When a robot of up to 180 kg is set on its pedestal, fitters push its base sideways with a bar until the dowel holes line up. They need a hard block to push on, so that the bar doesn't land on the cast base or its foot.

The block sits on a vertical milled flat. Take the point midway between its two M8 threads as datum and look at it from outside. The threads run right through the base's wall, which is only 16 thick at the thinner place, and lie 14 left and 10 up, and 14 right and 10 down. The flat is 51 wide at the block's height, ends 32 above the datum, and has a ledge 23 below it. The foot's edge stands 27 out from the flat, and the block must reach past it. Allow 1 kN of push. Workshop floor, dust and spatter; 300 a year.

The push has to land on the block and not on the foot, so the block is 28 mm thick and stands 1 mm past the foot's edge. At 50 × 42 mm it fits the flat's width and clears the ledge below by 2 mm.

I mill it from mild steel flat bar, which takes knocks from a bar without chipping. 1 kN over the 50 × 42 mm back is only 0.5 MPa on the base.

The two M8 screws sit on a diagonal, so an off-centre push can't turn the block. Their heads go into counterbores 11 mm deep and end 3 mm below the surface, out of the bar's way. That leaves 17 mm of steel under each head. The corners are rounded to 4 mm, and the block is tumbled and painted.

The model, in OpenSCAD:

```openscad
// Base lug.

$fn = 96;
eps = 0.5;

CLEAR = 9;    // M8
SINK = 14.5;
LUG_WIDE = 50;
LUG_OUT = 28;
LUG_HIGH = 42;
LUG_CORNER = 4;
LUG_SCREWS = [[-14, 10], [14, -10]];
LUG_GRIP = 17;

module oblong(wide, high, r) {
    offset(r = r)
        square([wide - 2 * r, high - 2 * r], center = true);
}

// Clearance hole through a wall, counterbored to leave grip under the head.
module clear(through, grip) {
    translate([0, 0, -eps])
        cylinder(d = CLEAR, h = through + 2 * eps);
    translate([0, 0, grip])
        cylinder(d = SINK, h = through - grip + eps);
}

difference() {
    linear_extrude(height = LUG_OUT)
        oblong(LUG_WIDE, LUG_HIGH, LUG_CORNER);

    // lug screws
    for (p = LUG_SCREWS)
        translate(p)
            clear(LUG_OUT, LUG_GRIP);
}
```
